- Closes one end of a twin-piston rotary table and leads air from each of two passages to the bore on the opposite side.
- Datum: the body's end face, 50 wide and 34 high; positions (across, up) from the middle of its base, seen from outside.
- Bores: 15 mm at (±12.25, 15.5). Passages: 3 mm at (±19, 28.5).
- Fixings in the body: M4, threaded 8 deep, at (±8.5, 30) and (±19, 4); 3 mm dowels, 2.5 proud, at (-12.25, 3.5) and (8.5, 3.5).
- The pistons' tails come 0.4 past the end face.
- 4 mm switches enter the body's side grooves through this end, at (±22.4, 9.5) and (±22.4, 22.5).
- Only the body may touch the machine below.
- Air at 1.0 MPa, one bore and one passage at a time, 7.8 cm³/s to each bore.
- 3,000 a year.

The air has to change sides inside the plate, so the drillings set its form. From each passage a 2.8 mm drilling runs down from the top and meets a cross drilling from the side. The two cross drillings lie at heights 18 and 14, leaving 1.2 mm between them. Pressed 3 mm balls can close all four mouths.

The plate is 9.5 mm of 6061-T6, milled from flat bar and anodised. O-rings of 1 mm cord lie in recesses 0.8 deep. The bore recesses also give the piston tails 0.4 mm of clearance.

The sealed areas, 18 and 7 mm across, push with 254 + 38 = 292 N, or 73 N a screw on average. The M4 heads sink into notches 4.3 deep, open to the nearer edge. The underside ends 0.5 above the base, so the body alone bears. The switch grooves are open to their full 4.2 mm width.

CAD program (CadQuery, mm):

```python
"""Plain cover. Leads each passage over to the opposite bore."""

import math
import cadquery as cq

WIDTH = 50
HEIGHT = 34
COVER_T = 9.5
COVER_CORNER = 0.5
COVER_RELIEF = 0.5  # the cover and its screws end above the base, so that the body alone bears on the machine
EDGE = 0.3
GROOVE_D = 4.2
GROOVE_Y = 22.4
GROOVE_Z = (9.5, 22.5)
BORE_Y = 12.25
BORE_Z = 15.5
DRILL_POINT = 140
NOTCH_W = 7.5
NOTCH_H = 4.3
COVER_HOLE_D = 4.5
TOP_SCREW_Y, TOP_SCREW_Z, LOW_SCREW_Y, LOW_SCREW_Z = 8.5, 30, 19, 4
COVER_SCREWS = [(s * y, z) for y, z in ((TOP_SCREW_Y, TOP_SCREW_Z), (LOW_SCREW_Y, LOW_SCREW_Z)) for s in (-1, 1)]
DOWEL_FREE_D = 3.2
PIN_IN = 3.5
COVER_PIN_Z = 3.5
COVER_PINS = [(-BORE_Y, COVER_PIN_Z), (TOP_SCREW_Y, COVER_PIN_Z)]
PLUG_Y = 17.5
PLUG_INSET = 3.5
BALL_SEAT_D, BALL_SEAT_H = 2.95, 3  # the ball is pressed in flush
DUCT_D, FEED_D = 2.8, 2  # drillings within the plate, and from its inner face into them
PASSAGE_Z = 28.5
CROSS_Z = {1: 18, -1: 14}  # heights of the plain cover's cross drillings
CROSS_END = 7  # where a cross drilling opens into the opposite bore
CORD, SEAL_DEPTH, BORE_RING, PASSAGE_RING = 1, 0.8, 16, 5  # O-rings, squeezed 20 %
PASSAGE_SEAL_Y = 18.4  # the ring goes round both the passage and the cover's feed hole


def turned(outline):
    """A solid of revolution about Z, from (diameter, z) corners."""
    return (
        cq.Workplane("XZ")
        .polyline([(d / 2, z) for d, z in outline])
        .close()
        .revolve(360, (0, 0), (0, 1))
    )


def point_length(d):
    return d / 2 / math.tan(math.radians(DRILL_POINT / 2))


def drilling(*steps):
    """The room of a hole from z = 0 downward: (diameter, depth) steps, a chamfered mouth and the drill's point."""
    first, (last, depth) = steps[0][0], steps[-1]
    outline, top = [(0, 0), (first + 2 * EDGE, 0)], EDGE
    for d, bottom in steps:
        outline += [(d, -top), (d, -bottom)]
        top = bottom
    return turned(outline + [(0, -depth - point_length(last))])


def plugged_duct(depth):
    return drilling((BALL_SEAT_D, BALL_SEAT_H), (DUCT_D, depth))


BORES = [(s * BORE_Y, BORE_Z) for s in (-1, 1)]
PASSAGE_SEALS = [(s * PASSAGE_SEAL_Y, PASSAGE_Z) for s in (-1, 1)]


def notch_way(height):
    """Screw notches open to the nearer of top and base."""
    return 1 if height > HEIGHT / 2 else -1


def cover_blank():
    """The plate before its air drillings; z = 0 is the face on the body."""
    notches = (
        cq.Workplane("XY", origin=(0, 0, COVER_T))
        .pushPoints([(x, y + notch_way(y) * NOTCH_W / 2) for x, y in COVER_SCREWS])
        .slot2D(2 * NOTCH_W, NOTCH_W, 90)
        .extrude(-NOTCH_H)
    )
    cover = (
        cq.Workplane("XY")
        .moveTo(0, (HEIGHT + COVER_RELIEF) / 2)
        .rect(WIDTH, HEIGHT - COVER_RELIEF)
        .extrude(COVER_T)
        .edges("|Z")
        .chamfer(COVER_CORNER)
        .faces("|Z")
        .edges()
        .chamfer(EDGE)
        .pushPoints([(s * WIDTH / 2, z) for s in (-1, 1) for z in GROOVE_Z])
        .slot2D(WIDTH - 2 * GROOVE_Y + GROOVE_D, GROOVE_D)
        .cutBlind(COVER_T)
        .cut(notches)
        .pushPoints(COVER_SCREWS)
        .circle(COVER_HOLE_D / 2)
        .cutBlind(COVER_T)
    )
    # O-ring recesses and dowel holes
    for places, ring in ((BORES, BORE_RING), (PASSAGE_SEALS, PASSAGE_RING)):
        cover = cover.pushPoints(places).circle(ring / 2 + CORD).cutBlind(SEAL_DEPTH)
    dowel_hole = drilling((DOWEL_FREE_D, PIN_IN)).rotate((0, 0, 0), (1, 0, 0), 180)
    for x, y in COVER_PINS:
        cover = cover.cut(dowel_hole.translate((x, y, 0)))
    return cover


def top_duct(across):
    return cq.Plane(origin=(across, HEIGHT, PLUG_INSET), xDir=(1, 0, 0), normal=(0, 1, 0))


def cross_duct(side):
    return cq.Plane(origin=(side * WIDTH / 2, CROSS_Z[side], PLUG_INSET), xDir=(0, 1, 0), normal=(side, 0, 0))


PLAIN_DUCTS = [(top_duct(s * PLUG_Y), HEIGHT - CROSS_Z[s] + FEED_D / 2) for s in (1, -1)] + [(cross_duct(s), WIDTH / 2 + CROSS_END + FEED_D / 2) for s in (1, -1)]
PLAIN_FEEDS = [(s * PLUG_Y, PASSAGE_Z) for s in (1, -1)] + [(-s * CROSS_END, CROSS_Z[s]) for s in (1, -1)]

cover = cover_blank()
for mouth, depth in PLAIN_DUCTS:
    cover = cover.cut(cq.Workplane(obj=plugged_duct(depth).val().moved(mouth.location)))
feeds = cq.Workplane("XY").pushPoints(PLAIN_FEEDS).circle(FEED_D / 2).extrude(PLUG_INSET)

result = cover.cut(feeds)
```
